- Holds a small linear actuator and a camera beside the nozzle of a robot's water cannon.
- Datum: the nozzle's axis; z 0 at its inlet end, positive toward the tip.
- Nozzle: 88.9 mm in diameter up to z 14, where a 100 mm shoulder begins.
- Actuator: parallel to the nozzle, 66 mm from its axis. Its body is 36 mm in diameter and lies below z 8, with a male M16 thread 10 mm long above it. It pushes and pulls with 800 N.
- Camera: 0.32 kg, base 76 × 44 mm at z 14. Its centre is 82 mm from the axis, a quarter turn from the actuator. Two M6 threads, 40 mm apart, open toward the inlet end.
- Spray, and a nozzle that tilts through 105°.
- 60 a year.

Both devices sit off the nozzle's side, so one flat plate round the nozzle can carry them. It is laser-cut from 6 mm stainless 304 and fills the space from z 8 to z 14, up against the shoulder. An 89.2 mm hole slips over the nozzle for welding.

The actuator sets the thickness. Its 800 N acts 21.5 mm outside the nozzle's wall, which makes 17 N m. The plate is at least 74 mm wide there, so it bends at no more than about 39 MPa. The M16 thread has three turns in 6 mm, enough for this force.

The outline is drawn taut round the loads: 56 mm radius at the nozzle, 18 mm at the actuator and 14 mm at each camera screw. That leaves no inner corners where cracks could start. The camera's screws pass up through 6.6 mm holes.

The part in build123d (millimetres):

```python
"""Nozzle yoke. Its z 0 is the face toward the inlet, which lies at z 8 on the nozzle."""

from math import acos, atan2, cos, degrees, dist, radians, sin
from build123d import *

CUT = Mode.SUBTRACT
CLEAR = {3: 3.4, 4: 4.5, 5: 5.5, 6: 6.6, 8: 9, 10: 11, 12: 13.5, 16: 18}  # ISO 273, medium; M16 is 0.5 wider


def polar(start, length, angle):
    return start[0] + length * cos(radians(angle)), start[1] + length * sin(radians(angle))


def heading(a, b):
    return degrees(atan2(b[1] - a[1], b[0] - a[0]))


def grid_of(xs, ys):
    return [(x, y) for x in xs for y in ys]


def both(size):
    return size, -size


def web(*bosses):
    """The outline drawn taut round bosses (x, y, radius), listed anticlockwise; radius 0 is a corner."""
    pairs = list(zip(bosses, [*bosses[1:], bosses[0]]))
    normals = [heading(a, b) - degrees(acos((a[2] - b[2]) / dist(a[:2], b[:2]))) for a, b in pairs]
    with BuildSketch(mode=Mode.PRIVATE) as sketch:
        with BuildLine():
            for (a, b), normal, following in zip(pairs, normals, [*normals[1:], normals[0]]):
                Line(polar(a, a[2], normal), polar(b, b[2], normal))
                if b[2]:
                    ThreePointArc(*[polar(b, b[2], normal + (following - normal) % 360 * k / 2) for k in range(3)])
        make_face()
    return sketch.sketch


PIPE_D = 88.9
YOKE_T = 6
YOKE_REACH = 66
SIGHT_Y = -82
SIGHT_SCREWS = grid_of(both(20), (SIGHT_Y,))


def plate(shape, thickness, *holes):
    """A flat piece; holes are (diameter, places)."""
    with BuildPart() as piece:
        with BuildSketch():
            add(shape)
            for diameter, places in holes:
                with Locations(*places):
                    Circle(diameter / 2, mode=CUT)
        extrude(amount=thickness)
    return piece.part


PIPE_HOLE = PIPE_D + 0.3

edge = web((0, 0, 56), (*SIGHT_SCREWS[1], 14), (*SIGHT_SCREWS[0], 14), (YOKE_REACH, 0, 18))

result = plate(edge, YOKE_T, (PIPE_HOLE, [(0, 0)]), (CLEAR[6], SIGHT_SCREWS), (16, [(YOKE_REACH, 0)]))
```
